- Upper surface of a drone's right outer wing, ahead of the aileron.
- Datum: the leading edge at the panel's inboard end. The panel runs 1,190 mm outboard.
- The aerofoil is given: 41 mm thick inboard, 16 mm at the outer end, where the leading edge lies 83 mm further aft.
- It rests on a spar 105 to 115 mm aft, a web 154 to 157 mm aft, and, ahead of the spar, 3 mm ribs 370, 670 and 970 mm outboard. Its ends rest on the panel's root rib, 14 mm wide, and on the wing tip's spigot, which reaches 8 mm in. It meets the lower skin at the leading edge.
- The aileron's hinge line is 172 mm aft. Its round nose, 14 mm in radius inboard and 5 mm at the tip, turns 20 degrees each way close under the skin.
- Load: 1.2 kPa on average in a 3 g gust. Rain, sun, 0 to 40 °C.
- The maker lays no laminates. 40 a year.

The surface curves along the chord and tapers along the span, so flat sheet won't wrap round it cleanly. Without laminates, the simple way is polycarbonate sheet formed warm over a tool, trimmed on a router and painted. It also survives knocks that would dent thin aluminium.

The wall is 1.2 mm, and the piece weighs about 0.25 kg. Polycarbonate is soft, so the skin depends on what is under it. The widest strip without support is the 105 mm from leading edge to spar, and there the tight curve of the nose stiffens it. The skin is bonded to spar, web, ribs and the tip's spigot, and to the lower skin at the leading edge.

It stops 5 mm ahead of the hinge line. There it overlaps the aileron's round nose by about 9 mm inboard, tapering to nothing at the tip, and stays clear of it as it turns. There are no openings in this half, so the upper surface stays smooth.

CAD program (build123d, mm):

```python
"""Right outer top skin.

The origin is on the aircraft's centreline: the brief's datum lies at x = -1030.4, y = 920, z = 0.
Outboard is -x, aft is +y and up is +z.
"""

from functools import cache
from build123d import *

SKIN = 1.2
RIM = 0.08
ROOT_X = 150
SEAM_X = 1030
TIP_X = 2220
LEADING_Y, TIP_SWEEP = 920, 83
ROOT_TRAIL, SEAM_TRAIL, TIP_TRAIL = 1218, 1188, 1130
ROOT_THICK, SEAM_THICK, TIP_THICK, CAMBER = 42, 40, 15, 0.28
JOINT_GAP = 0.2
COVE = 5
AILERON_Y = 1092
OUTER_X = SEAM_X + 2 * JOINT_GAP
WING_STATIONS = [1200, 1370, 1540, 1710, 1880, 2050]
Z = Vector(0, 0, 1)


def closed(*runs):
    """Runs of edges, joined end to end by straight lines where they leave a gap."""
    edges = []
    for run, after in zip(runs, runs[1:] + runs[:1]):
        edges += run
        if (run[-1] @ 1 - after[0] @ 0).length > 1e-4:
            edges.append(Edge.make_line(run[-1] @ 1, after[0] @ 0))
    return Wire(edges)


def backward(run):
    return [edge.reversed() for edge in run[::-1]]


@cache
def layer(curve, stations, side, outer, inner):
    """What lies between two depths on one side of a surface."""
    return Solid.make_loft([closed(curve(s, side, outer), backward(curve(s, side, inner))) for s in stations])


def solve(test, low, high):
    """Where test changes from true to false."""
    for _ in range(24):
        middle = (low + high) / 2
        low, high = (middle, high) if test(middle) else (low, middle)
    return low


def between(a, b, t):
    return a + (b - a) * t


def wing_plan(x):
    """Leading edge, trailing edge, thickness, camber and droop of a section."""
    if x <= SEAM_X:
        t = (x - ROOT_X) / (SEAM_X - ROOT_X)
        return LEADING_Y, between(ROOT_TRAIL, SEAM_TRAIL, t), between(ROOT_THICK, SEAM_THICK, t), CAMBER, 0
    t = (x - SEAM_X) / (TIP_X - SEAM_X)
    return LEADING_Y + TIP_SWEEP * t ** 2.5, between(SEAM_TRAIL, TIP_TRAIL, t), between(SEAM_THICK, TIP_THICK, t), CAMBER, 0


def foil_point(plan, x, v, side, depth=0):
    """On the aerofoil, at the fraction v * v of the chord."""
    lead, trail, thick, camber, droop = plan(x)
    def surface(v):
        u = v * v
        half = thick * v * (1 - u) * (1.42 - 0.38 * u) + (SKIN + RIM) * u
        return Vector(x, lead + u * (trail - SKIN - lead), droop + side * half + camber * (trail - lead) * u * max(1 - u / 0.68, 0) ** 3)
    along = (surface(v + 1e-4) - surface(v - 1e-4)).normalized()
    return surface(v) + Vector(0, along.Z, -along.Y) * side * depth


def foil_points(plan, x, side, depth, end=None, rim=0):
    last = solve(lambda v: foil_point(plan, x, v, side, depth).Y < end, 0, 1) if end else 1
    points = [foil_point(plan, x, last * k / 16, side, depth) for k in range(17)]
    points[0] += Z * side * rim
    points[-1] = Vector(x, end, points[-1].Z) if end else Vector(x, points[-1].Y, side * rim) if depth else points[-1]
    return points


@cache
def foil(plan, end=None):
    """The curve function of an aerofoil, whole or cut off at the station end."""
    def curve(x, side, depth, rim=RIM):
        points = foil_points(plan, x, side, depth, end, rim)
        run = [Edge.make_spline(points, parameters=list(range(17)))]
        return run if end or depth else run + [Edge.make_line(points[-1], (x, plan(x)[1], plan(x)[4] + side * rim))]
    return curve


WING_BOX = foil(wing_plan, AILERON_Y - COVE)
OUTER_SKIN = (WING_BOX, (OUTER_X, *WING_STATIONS, TIP_X - JOINT_GAP))
surface = OUTER_SKIN
side = 1
left = False
cut = None

with BuildPart() as part:
    add(layer(*surface, side, 0, SKIN))
    if cut:
        cut()
    if not left:
        mirror(about=Plane.YZ, mode=Mode.REPLACE)

result = part.part
```
